- Fixed centre of the valve in a female flat-face coupler. Its head also pushes the hose's valve open.
- Datum: front of the ported holder disc; heights run outward.
- Holder: M8x0.75 thread, from 0 to 9.5 below the datum.
- Coupling face at 51: the stem must be flat and flush there, and pass through a 16 bore.
- Valve sleeve: 13.5 bore, 15.92 outside. Shut, its front rests under the stem's head at 49.8 and must seal on the stem. It moves back 10.5. It is put on from the holder's end.
- Up to 100 l/min flows between sleeve and stem.
- 350 bar on the shut valve pulls the stem outward with 7 kN, of which 2 kN comes through the sleeve.
- 4,000 a year.

Seven kilonewtons hang on an M8 thread, so the stem is turned from 42CrMo4. Its 6 mm neck carries 7,000 / 28.3 = 247 MPa, a third of the 750 at which quenched and tempered bar yields, and a 0.5 radius softens the corner above it.

An 11 mm foot stands on the holder, so the screwed joint can be preloaded. It still passes through the sleeve's 13.5 bore at assembly. The foot sets the size of the neck: one of 7 mm with a 0.75 radius would run out to 7 + 2 x 0.75 = 8.5 across, and the foot would ride on the edge of the holder's 8 mm thread. At 6 + 2 x 0.5 = 7 across, the radius clears even the thread's 7.19 core, and the foot has a flat seat 1.5 mm wide. From the foot a cone leads to an 8 mm shank, slim to leave room for the oil.

The head is 15.92 across and 1.2 thick. Its overhanging rim takes the sleeve's 2 kN over π x 13.42 x 1.2 = 51 mm², about 40 MPa in shear.

Below it a 13.42 land carries the seal groove, 11.1 across, with room for a back-up ring. The groove starts 3 mm behind the face, which leaves solid metal under the head.

A slot in the face would collect dirt, so the 4 mm key socket is in the threaded end.

CAD program (build123d, mm):

```python
"""Stem. z runs outward; the brief's datum, the front of the holder disc, is at z = 2 (DISC_FRONT)."""

from build123d import *

PLAY = 0.08
DISC_FRONT = 2
VALVE_D = 16
FEMALE_FACE = 53
VALVE_BORE = 13.5
HEAD_BACK = 51.8
STEM_D = 8
STEM_GROOVE = (11.1, 50, 46.8)
STEM_THREAD = (8, 0.75, 0, -7.5)
# The foot bears the preload; the neck's radius stays inside the core of the holder's thread, so that the foot seats
STEM_NECK_D, STEM_NECK_R, FOOT_D, FOOT_FRONT, SHANK_BACK = 6, 0.5, 11, 3, 4.5
STEM_KEY, STEM_KEY_HOLE, STEM_KEY_DEPTH, STEM_HOLE_DEPTH = 4, 4.1, 3.5, 4.5


def turned(*outline, mode=Mode.ADD, on=Plane.XY):
    """Revolves an outline of (diameter, z) corners about the plane's z; a third number chamfers that corner,
    or rounds it if negative."""
    with BuildSketch(Plane(on.origin, x_dir=on.x_dir, z_dir=-on.y_dir)) as section:
        Polygon(*[(d / 2, z) for d, z, *_ in outline], align=None)
        for d, z, size in (corner for corner in outline if len(corner) == 3):
            (chamfer if size > 0 else fillet)(section.vertices().sort_by_distance((d / 2, z, 0))[0], abs(size))
    revolve(section.sketch, Axis(on.origin, on.z_dir), mode=mode)


def groove(d, front, back, inside=False):
    far = 0 if inside else 2 * d
    turned((d, front), (far, front), (far, back), (d, back), mode=Mode.SUBTRACT)


def key_socket(across, back, length):
    with BuildSketch(Plane.XY.offset(back)) as key:
        RegularPolygon(across / 2, 6, major_radius=False)
    extrude(key.sketch, length, mode=Mode.SUBTRACT)


def sink(on, d, depth, mode=Mode.ADD):
    with BuildSketch(on) as mouth:
        Circle(d / 2)
    extrude(mouth.sketch, -depth, mode=mode)


(thread, _, start, end), land = STEM_THREAD, STEM_GROOVE[2] - 0.8
with BuildPart() as part:
    turned((0, FEMALE_FACE), (VALVE_D - PLAY, FEMALE_FACE, 0.2), (VALVE_D - PLAY, HEAD_BACK), (VALVE_BORE - PLAY, HEAD_BACK),
           (VALVE_BORE - PLAY, land), (STEM_D, land - 3.5), (STEM_D, SHANK_BACK), (FOOT_D, FOOT_FRONT), (FOOT_D, DISC_FRONT),
           (STEM_NECK_D, DISC_FRONT, -STEM_NECK_R), (STEM_NECK_D, start + (thread - STEM_NECK_D) / 2), (thread, start),
           (thread, end, 0.5), (0, end))
    groove(*STEM_GROOVE)
    sink(Plane.XY.offset(end), STEM_KEY_HOLE, -STEM_HOLE_DEPTH, Mode.SUBTRACT)
    key_socket(STEM_KEY, end, STEM_KEY_DEPTH)

result = part.part
```
